The top of a robot's camera head must open for a fitter, who reaches two screws and three plugs inside, and then keep out jets of water. The head's body is an upright tube of 112 × 116 mm with 4 mm outer corners and walls of 8 mm at the sides, 4 mm front and rear. From its centre, M3 threads lie in the end face at (±52, ±48). Between tube and lid goes a silicone sponge gasket, squeezed from 1.5 to 1 mm over spacers, which takes 60 N a screw. Nothing else loads the lid; 100 are needed a year.

A sponge gasket seals only where it stays squeezed, so the lid's stiffness between its screws decides the thickness. The longer gap is 104 mm. Taken as a beam, half the lid, 58 mm wide and 5 mm thick, carries about 35 N there and bows by 0.01 mm. The gasket is squeezed by 0.5 mm, so four screws are enough, and a fitter has only four to undo.

The lid is a plain plate of 6061-T6, milled to the tube's 112 × 116 mm with the same 4 mm corners, so the edges run on flush. It is powder coated against the weather. On sharp edges powder runs thin and chips, and they can cut the fitter's fingers. So the lid's outer edges are chamfered by 0.3 mm, top and bottom, before coating, which still leaves 0.3 mm beside the screw heads.

The screws are countersunk, which leaves a smooth top where water and dirt don't collect. Their 6.7 mm heads sit over the middle of the 8 mm side walls, 0.6 mm inside the lid's edge. That is little, as their 90° cones push outward as hard as they press down on the spacers. Tightened to 1 N m, a screw pulls with about 1.7 kN, which puts 270 N of hoop tension into the 2.4 mm² of metal between cone and edge. That is about 110 MPa, where 6061-T6 yields at 240, so the edge holds.

The part in build123d (millimetres):

```python
"""Housing lid."""

import math
from build123d import *

def corners_of(dx, dy, x=0, y=0):
    return [(x + i * dx / 2, y + j * dy / 2) for j in (-1, 1) for i in (-1, 1)]


SIDES = (1, -1)  # left, right
CLEAR = {3: 3.4, 4: 4.5, 5: 5.5, 6: 6.6, 8: 9.0}
SINK = {3: 6.72, 4: 8.96, 5: 11.2}  # ISO 10642 heads
HOUSING = (112, 116)
HOUSING_R = 4
COVER_T = 5
EDGE_BREAK = 0.3  # chamfer on the outer edges, for the powder coating and the fitter's fingers
HOUSING_SCREWS = [(s * 52, y) for s in SIDES for y in (-48, 48)]


def outline(points, r=0):
    """A face through (x, y) or (x, y, corner radius)."""
    face = Face(Wire.make_polygon([p[:2] for p in points]))
    face = face if face.normal_at().Z > 0 else -face
    for p in points:
        if radius := p[2] if len(p) > 2 else r:
            face = face.fillet_2d(radius, [min(face.vertices(), key=lambda v: math.dist((v.X, v.Y), p[:2]))])
    return face


def oblong(length, width, r=0, x=0, y=0):
    a, b, c, d = corners_of(length, width, x, y)
    return outline([a, b, d, c], r)


def countersunk(on, points, size, depth):
    with Locations(*[on * Pos(x, y) for x, y in points]):
        CounterSinkHole(CLEAR[size] / 2, SINK[size] / 2, depth, 90)


def up(z):
    return Plane.XY.offset(z)


with BuildPart() as p:
    extrude(oblong(*HOUSING, HOUSING_R), COVER_T)
    for k in (0, -1):  # bottom, top
        chamfer(p.edges().group_by(Axis.Z)[k], EDGE_BREAK)
    countersunk(up(COVER_T), HOUSING_SCREWS, 3, COVER_T)

result = p.part
```
